Two of these pins locate a loose stainless floor plate in the chamber of a laboratory balance and connect it electrically to the aluminium housing, so that it gathers no charge. Taking the coated deck as zero, each stands in a 4.00 mm reamed hole through 7 mm of metal, and the plate, 1 mm thick with 4.6 mm holes, must lie 0.5 mm up; a sheet ring above leaves 8 mm of height. Four pads cast on the deck, coated like it and also 0.5 mm high, support the plate toward its corners. Spilt water and ethanol reach the pins, the plate is lifted off for cleaning, and 6,000 are needed a year.

The deck is coated, so the contact has to be made inside the bare hole. I turn the pin from 303 stainless, with a shank 4.02 mm across and 6 mm long: 0.02 mm of press holds it and makes the connection. A tapered tip starts it straight.

A shoulder 7 mm across and 0.5 mm high rests on the deck. It stops the pin at the right depth, and the plate is meant to lie on it at the height asked, metal on metal. It overlaps the 4.6 mm hole by 1.2 mm all round.

That contact depends on the deck too: with all four coated pads just as high as the shoulders, pads cast 0.1 mm too high lift the stiff plate off both pins. So I'm asking the housing's designer to bring the front two down to 0.2 mm; until that is done, the contact isn't sure. The pin is drawn for the lower pads, and its shoulder keeps the 0.5 mm asked. The rear two stay at 0.5 mm, since the pins stand in one line across the plate and can't keep it level alone. The plate's weight lies about 7 mm behind that line and the rear pads 60 mm behind it, so the plate bears on both shoulders and at the rear. If all four pads are cast 0.1 mm too high, a plate lying on them alone would be (0.6 + 0.3)/2 = 0.45 mm up at the pins, still below the shoulders, so the contact holds.

Above it a 4 mm stud reaches 7.5 mm, under the ring. It leaves 0.3 mm round it in the plate's hole, and its chamfered top helps the plate find its place. Passivating protects it from spills.

The part in OpenSCAD (millimetres):

```openscad
// Ring pin. It places the floor plate, which lies on its shoulder and is earthed through it.

$fn = 96;

plate_gap = 0.5;
pin_shank = [[1.7, -6], [2.01, -5.3], [2.01, 0], [3.5, 0]];
pin_stud = [[3.5, plate_gap], [2, plate_gap], [2, 7], [1.5, 7.5]];
profile = concat(
    [[0, pin_shank[0][1]]],
    pin_shank,
    pin_stud,
    [[0, pin_stud[len(pin_stud) - 1][1]]]
);

rotate_extrude()
    polygon(profile);
```
